Liquid leaves a vial filler through this outlet, which is fixed in the end of a stainless nozzle with a 2.05 mm hole. The hole is 16 mm deep. At its lowest setting the nozzle ends 47 mm above the tray, while the mouth of the shortest vial is at 29 mm; the outlet should come close to that mouth but never touch it, because it moves sideways from vial to vial. Water-based reagents and alcohol pass at 2.6 mL/s, and nothing should run out between doses. Staff may knock it with about 10 N. Each machine has two, so 400 a year.

A plain piece of capillary tube does all of this: 2 mm outside, 1 mm bore, 21 mm long. It is sawn to length and joined into the nozzle over 7 mm. The other 14 mm stick out and end 4 mm above the shortest vial.

The bore is a compromise. At 2.6 mL/s the liquid leaves a 1 mm bore at 3.3 m/s. Half that bore would mean 13 m/s, a jet that splashes out of the vial. A wider mouth holds the liquid less well by surface tension when the flow stops.

The thick wall is there for knocks. With a section modulus of 0.74 mm³, 10 N at 14 mm gives 190 MPa, just short of where soft 316 starts to bend. I choose 316 because it stands the reagents and welds to a stainless nozzle.

The part in build123d (millimetres):

```python
"""Needle."""

from build123d import *

UP = (0, 0, 1)
DOWN = (0, 0, -1)
RIGHT = (1, 0, 0)
BACK = (0, 1, 0)
ORIGIN = (0, 0, 0)
CUT = Mode.SUBTRACT
NEEDLE_D = 2
NEEDLE_BORE = 1
NEEDLE_L = 21


def spot(point, way=UP, x=None):
    return Plane(origin=point, x_dir=x or (BACK if way[0] else RIGHT), z_dir=way).location


def spots(way, points, *frames, x=None):
    return [frame * spot(p, way, x) for frame in frames or [Pos()] for p in points]


def boss(d, height, way=UP, points=(ORIGIN,)):
    with Locations(*spots(way, points)):
        Cylinder(d / 2, height, align=(Align.CENTER, Align.CENTER, Align.MIN))


def hole(d, depth, way=UP, points=(ORIGIN,), lead=0):
    with Locations(*spots(way, points)):
        Cylinder(d / 2, depth, align=(Align.CENTER, Align.CENTER, Align.MAX), mode=CUT)
        if lead:
            Cone(d / 2, d / 2 + lead, lead, align=(Align.CENTER, Align.CENTER, Align.MAX), mode=CUT)


with BuildPart() as needle:
    boss(NEEDLE_D, NEEDLE_L, DOWN)
    hole(NEEDLE_BORE, NEEDLE_L)

result = needle.part
```
